This is the gripping element of an air gripper that lifts glasses and pipes from inside, in bores of 66 to 85 mm. It must swell when squeezed endwise and spring back by itself.

It sits between two metal faces, at +30 and −30 mm from its middle. Each face has a 36 mm seat projecting 15 mm inward, and round that seat a channel 55 mm across and 4 mm deep. The lower face rises by up to 25 mm, pushed with 670 N at 4 bar and 1,340 N at 8 bar. With 1 bar (176 N) left it must release a 66 mm bore; vented, it must beat 25 N of drag.

It has to hold 76 N along the bore on clean, dry glass, at 5 to 60 °C, and stand warm water and detergent. Expect 500 a year plus spares, from one press with a single-cavity mould.

EPDM stands the washing and grips dry glass. I choose 40 to 45 Shore A, soft enough to bulge at 4 bar, and a peroxide cure for low permanent set.

The channel floors are 68 mm apart and the sleeve is moulded 72 mm long. That 4 mm of squeeze should give about 135 N of return force. It also swells the 61.5 mm belly to some 64.4 mm, just inside the smallest bore.

The wall is thinnest in the middle, 9 mm, so the bulge forms there. The hollow narrows in two cones to thick beads with 35 mm bores, which stretch onto the 36 mm seats and fill the channels.

The mould halves open sideways round a one-piece core. The beads stretch by a quarter to come off its 43.5 mm belly, which this soft rubber allows. With the usual tolerance of ± 5 the softest rubber, 35 Shore A, may release a 66 mm bore only at 0.8 bar, and so miss the 1 bar asked. Each batch is therefore measured on a cured test piece before sleeves are moulded from it, and refused if it is under 40. Even at 40 the release has little to spare. Release, grip and life need tests; in large bores the fold bears on itself.

The part in FreeCAD (millimetres):

```python
"""Bellows sleeve."""

from math import cos, radians, sin, tan
import FreeCAD as App
import Part
from FreeCAD import Vector

NOSE_D = 36
CHANNEL_DEPTH = 4
CHANNEL_R = 1.5
SLEEVE_L, SLEEVE_END_D = 60, 54.5  # between the two metal faces
BELLY_D = 61.5  # moulded slimmer, since the preload swells it to 64.4 when it is fitted
SEAM_W, SEAM_H = 0.4, 0.1  # the trimmed seam of the mould's halves
SLEEVE_WALL, HOLLOW_R, HOLLOW_ANGLE, BEAD_BLEND_R = 9, 20, 14, 10  # thinnest in the middle, where it bends
SLEEVE_PRELOAD, BEAD_GRIP = 4, 1  # moulded longer and tighter than it sits
BEAD_BORE = NOSE_D - BEAD_GRIP
BARREL_L = SLEEVE_L + SLEEVE_PRELOAD
SLEEVE_FREE_L = BARREL_L + 2 * CHANNEL_DEPTH


def arc_points(x, z, radius, start, end):
    """Start, middle and end of an arc about (x, z), its angles in degrees from +x towards +z."""
    angles = [radians(a) for a in (start, (start + end) / 2, end)]
    return [Vector(x + radius * cos(a), 0, z + radius * sin(a)) for a in angles]


def half_section(arcs):
    """Face from the axis out to a row of arcs, listed upwards and joined by straight lines."""
    bottom, top = Vector(0, 0, -SLEEVE_FREE_L / 2), Vector(0, 0, SLEEVE_FREE_L / 2)
    edges, last = [], bottom
    for start, middle, end in arcs:
        edges.append(Part.LineSegment(last, start).toShape())
        edges.append(Part.Arc(start, middle, end).toShape())
        last = end
    edges.append(Part.LineSegment(last, top).toShape())
    edges.append(Part.LineSegment(top, bottom).toShape())
    return Part.Face(Part.Wire(edges))


def barrel_section():
    """Half the sleeve's outer section, x the radius and z the height: a barrel between two short cuffs."""
    cuff, end, lip = BARREL_L / 2, SLEEVE_FREE_L / 2, SLEEVE_END_D / 2
    return half_section([
        arc_points(lip - CHANNEL_R, CHANNEL_R - end, CHANNEL_R, -90, 0),
        [Vector(lip, 0, -cuff), Vector(BELLY_D / 2, 0, 0), Vector(lip, 0, cuff)],
        arc_points(lip - CHANNEL_R, end - CHANNEL_R, CHANNEL_R, 0, 90),
    ])


def hollow_section():
    """Half the section of the room inside the sleeve: two cones between the bores of its thick end beads."""
    end, bore = SLEEVE_FREE_L / 2, BEAD_BORE / 2
    apex = BELLY_D / 2 - SLEEVE_WALL + HOLLOW_R * (1 / cos(radians(HOLLOW_ANGLE)) - 1)
    bead = (apex - bore) / tan(radians(HOLLOW_ANGLE))
    mouth = bore + CHANNEL_R
    blend = bead + BEAD_BLEND_R * tan(radians(HOLLOW_ANGLE / 2))  # where the bore runs into the blend
    return half_section([
        arc_points(mouth, CHANNEL_R - end, CHANNEL_R, 270, 180),
        arc_points(bore + BEAD_BLEND_R, -blend, BEAD_BLEND_R, 180, 180 - HOLLOW_ANGLE),
        arc_points(BELLY_D / 2 - SLEEVE_WALL - HOLLOW_R, 0, HOLLOW_R, -HOLLOW_ANGLE, HOLLOW_ANGLE),
        arc_points(bore + BEAD_BLEND_R, blend, BEAD_BLEND_R, 180 + HOLLOW_ANGLE, 180),
        arc_points(mouth, end - CHANNEL_R, CHANNEL_R, 180, 90),
    ])


def solid_sleeve():
    barrel = barrel_section().revolve(Vector(0, 0, 0), Vector(0, 0, 1), 360)
    # Mould seam down both sides
    seam = barrel_section().translated(Vector(SEAM_H, -SEAM_W / 2, 0)).extrude(Vector(0, SEAM_W, 0))
    seam = seam.common(Part.makeBox(BELLY_D, 2, SLEEVE_L, Vector(0, -1, -SLEEVE_L / 2)))
    other_seam = seam.mirror(Vector(0, 0, 0), Vector(1, 0, 0))
    return barrel.multiFuse([seam, other_seam]).removeSplitter()


hollow = hollow_section().revolve(Vector(0, 0, 0), Vector(0, 0, 1), 360)
sleeve = solid_sleeve().cut(hollow)

result = sleeve
Part.show(result)
```
